Six fine motor wires, a bundle about 2 mm thick, pass through a milled aluminium plate in a robotic hand. The wires flex beyond the plate whenever the thumb moves, and the edge must not chafe them.

- The plate is 3.5 mm thick. Its window is 6.2 mm wide and 11.6 mm high with 1.6 mm corners, large enough for the plug already crimped to the wires.
- The bundle crosses 4.3 mm below the window's centre, on its vertical centre line.
- The part is fitted last, from the rear, with the wires in place.
- On the plate's front face a metal block stands to one side, starting 3.2 mm from the window's centre line at the plate and leaning 0.35 mm closer for each millimetre forward. It spans heights from 5.0 to 9.2 mm below the centre.
- It must stay in place without tools or glue.
- Quantity: 2,000 a year.

The plug decides the window, so the grommet has to fill a hole far larger than the wires and go on after them. I press it in NBR, which is soft enough to open by hand and to squeeze through the window.

A 2.3 mm hole sits where the bundle crosses. A 0.8 mm slit runs from it to the lower edge, so the grommet slips over the wires from the side. The body is 0.2 mm oversize all round and grips the window.

The rear lip overlaps the edge by 0.6 mm on every side and is 0.8 mm thick. The front lip is 0.6 mm thick and is shifted 0.6 mm away from the metal block. It ends 2.9 mm from the centre line on that side, 0.3 mm short of the block at the plate, and hooks the opposite edge by 1.0 mm. The block leans in by 0.2 mm over the lip's thickness, but only the lip's rounded lower corner reaches down to it, and 0.25 mm stays clear. Top and bottom overlap by 0.4 mm, little enough to push through.

The part in build123d (millimetres):

```python
"""Lead grommet. It is slit, so it goes round the thumb's lead once that is through the plate.

The origin is the hand's: the window's centre lies at y = -24.2, z = 40.2, with z up.
The plate's front face is at x = -5.5 and its rear face at x = -2. The metal block stands on the +y side.
"""

import cmath
import math
from build123d import *

FRAME_X = -5.5
FRAME_T = 3.5
FRAME_BACK = FRAME_X + FRAME_T
LEAD_HOLE = (-24.2, 40.2)
LEAD_WINDOW = (6.2, 11.6)
LEAD_Z = 35.9


def unit(way):
    return way / abs(way)


def xy(point):
    return point.real, point.imag


def outline(points):
    """A face through corners (x, y) or (x, y, radius)."""
    corners = []
    for before, here, after in zip([points[-1], *points[:-1]], points, [*points[1:], points[0]]):
        p, r = complex(*here[:2]), here[2] if len(here) > 2 else 0
        u, v = unit(complex(*before[:2]) - p), unit(complex(*after[:2]) - p)
        half = abs(cmath.phase(v / u)) / 2
        corners.append([p + u * r / math.tan(half), p + unit(u + v) * r * (1 / math.sin(half) - 1), p + v * r / math.tan(half)] if r else [p])
    edges = []
    for here, after in zip(corners, [*corners[1:], corners[0]]):
        if len(here) == 3:
            edges.append(Edge.make_three_point_arc(*map(xy, here)))
        edges.append(Edge.make_line(xy(here[-1]), xy(after[0])))
    face = Face(Wire(edges))
    return face if face.normal_at().Z > 0 else -face


def oblong(x0, x1, y0, y1, r=0):
    return [(x0, y0, r), (x1, y0, r), (x1, y1, r), (x0, y1, r)]


def lead_window(more=0):
    """It passes the plug of the thumb's lead."""
    (y, z), (half_w, half_h) = LEAD_HOLE, (size / 2 + more for size in LEAD_WINDOW)
    return oblong(y - half_w, y + half_w, z - half_h, z + half_h, 1.6 + more)


with BuildPart() as part:
    for x, y, more, length in ((FRAME_X, -0.6, 0.4, -0.6), (FRAME_X, 0, 0.2, FRAME_T), (FRAME_BACK, 0, 0.6, 0.8)):  # the front lip is shifted to clear the metal block
        with BuildSketch(Plane.YZ.offset(x)):
            add(Pos(y, 0) * outline(lead_window(more)))
            with Locations((LEAD_HOLE[0], LEAD_Z)):
                Circle(1.15, mode=Mode.SUBTRACT)
                Rectangle(0.8, 4, align=(Align.CENTER, Align.MAX), mode=Mode.SUBTRACT)
        extrude(amount=length)

result = part.part
```
